- Job: the ring in an aluminium diesel head that an intake valve closes against.
- Heights are from the head's deck, upward. The pocket is 37.5 mm in diameter with its floor at 8 mm, and opens to the deck.
- The valve's 45° face runs from 36 mm diameter at 2.5 mm to 31 mm diameter at 5 mm. The port above is about 29 mm wide.
- Load: 160 bar on the closed valve, 16.3 kN. The valve lands at up to 0.45 m/s, 2,500 times a minute.
- The pocket wall warms by up to about 130 K. The ring must not come loose.
- The valve is lapped to it in place; there is no cutting in the head afterwards.
- 300,000 a year.

The ring has to survive hammering and stay tight in a metal that grows faster than it does. I make it of sintered steel, hardened and ground: a plain ring presses well to shape, and 300,000 a year pay for the tool.

The outside is 37.59 mm, 0.09 over the pocket. Aluminium outgrows steel by about 10 millionths per kelvin, so 130 K takes 0.05 mm and leaves 0.04. A lead-in of 0.25 × 1 mm starts the ring straight.

It fills the pocket from 2.5 to 8 mm. The 45° cone opens from the 30 mm bore to 36 mm and is ground with the outside, so the two run true before pressing. The valve touches it between 31 and 36 mm, 263 mm² seen along the axis, so 16.3 kN gives 62 N/mm². Above the cone the wall is 3.8 mm thick.

CAD program (FreeCAD, mm):

```python
"""Intake seat."""

import FreeCAD as App
import Part
from FreeCAD import Vector

INTAKE = {"head": 36, "throat": 30, "ring": 37.5}
SEAT_DEPTH = 8
SEAT_Z = 2.5
RING_LEAD = (0.25, 1)  # across and along
HARD_PRESS = 0.09


def turned(*outline):
    """A round piece about z from its (radius, height) corners."""
    points = [Vector(r, 0, z) for r, z in outline]
    face = Part.Face(Part.makePolygon(points + points[:1]))
    return face.revolve(Vector(0, 0, 0), Vector(0, 0, 1), 360)


def seat_outline(valve):
    """The cone is ground with the outside and lapped to its valve after pressing, instead of being cut in the head"""
    r, bore, outside = valve["head"] / 2, valve["throat"] / 2, (valve["ring"] + HARD_PRESS) / 2
    return [(outside, SEAT_Z), (outside, SEAT_DEPTH - RING_LEAD[1]), (outside - RING_LEAD[0], SEAT_DEPTH), (bore, SEAT_DEPTH), (bore, SEAT_Z + r - bore), (r, SEAT_Z)]


result = turned(*seat_outline(INTAKE))
Part.show(result)
```
